Twenty-one of these bars, set in a ring, make the commutator of a 24 V motor. That is 84,000 a year.

Radii are from the shaft's axis. Brushes 13 mm long, each carrying 10 A, run on the bars at 24 mm and need a track 28 mm long; the ring is 34 mm long. Neighbouring bars must stay 0.8 mm apart at the track. At the armature end each bar takes two coil ends of 1.5 mm wire, one above the other, which are fused to it; a band at 27.5 mm radius closes over them. An insulating core, moulded inside the ring and filling it up to 22 mm, must hold each bar at 3,000 rpm. The track is turned once after winding, and wears.

Current and fusing both call for pure copper. With this many bars, a drawn section cut to 34 mm gives the whole profile without machining each side.

The section is a wedge, 15.2 degrees wide, so that 21 of them leave 0.8 mm gaps at the track. Below it a 2.2 mm neck widens to a 3.4 mm foot at 19.1 mm radius. The moulded core closes round this dovetail and cannot let go.

The section reaches out to 27.5 mm, with a slot 1.5 mm wide down to 24.3 mm: 3.2 mm deep, for two wires. Over 28 mm of the length the copper is turned down to the 24 mm track, and the last 6 mm stay as a slotted riser. The slot's floor lies above the track, so turning removes the slot completely there. More than 1.5 mm of head can wear away before the brushes meet the core.

The part in OpenSCAD (millimetres):

```openscad
// Commutator bar. The brush track is turned out of the drawn section, which stays as a slotted riser at one end.

$fn = 360;

SLOTS = 21;
WIRE = 1.5;
COMM_D = 48;
COMM_L = 34;
BAR_GAP = 0.8;
RISER_R = 27.5;
RISER_L = 6;
RISER_FLOOR = 24.3;
eps = 0.01;

module ring(bore, outside, z0, z1) {
    rotate_extrude()
        translate([bore / 2, z0])
            square([(outside - bore) / 2, z1 - z0]);
}

function polar(r, angle) = [r * cos(angle), r * sin(angle)];

BAR_HALF = 180 / SLOTS - BAR_GAP / COMM_D * 180 / PI;
BAR_SIDE = [
    [RISER_FLOOR, WIRE / 2],
    [RISER_R, WIRE / 2],
    polar(RISER_R, BAR_HALF),
    polar(21.5, BAR_HALF),
    [21.2, 1.1],
    [19.1, 1.7]
];  // slot, head and dovetail
BAR_SECTION = concat(
    BAR_SIDE,
    [for (i = [len(BAR_SIDE) - 1 : -1 : 0]) [BAR_SIDE[i][0], -BAR_SIDE[i][1]]]
);

module drawn_bar() {
    linear_extrude(height = COMM_L)
        polygon(BAR_SECTION);
}

difference() {
    drawn_bar();
    ring(COMM_D, 2 * RISER_R + 2, RISER_L, COMM_L + eps);
}
```
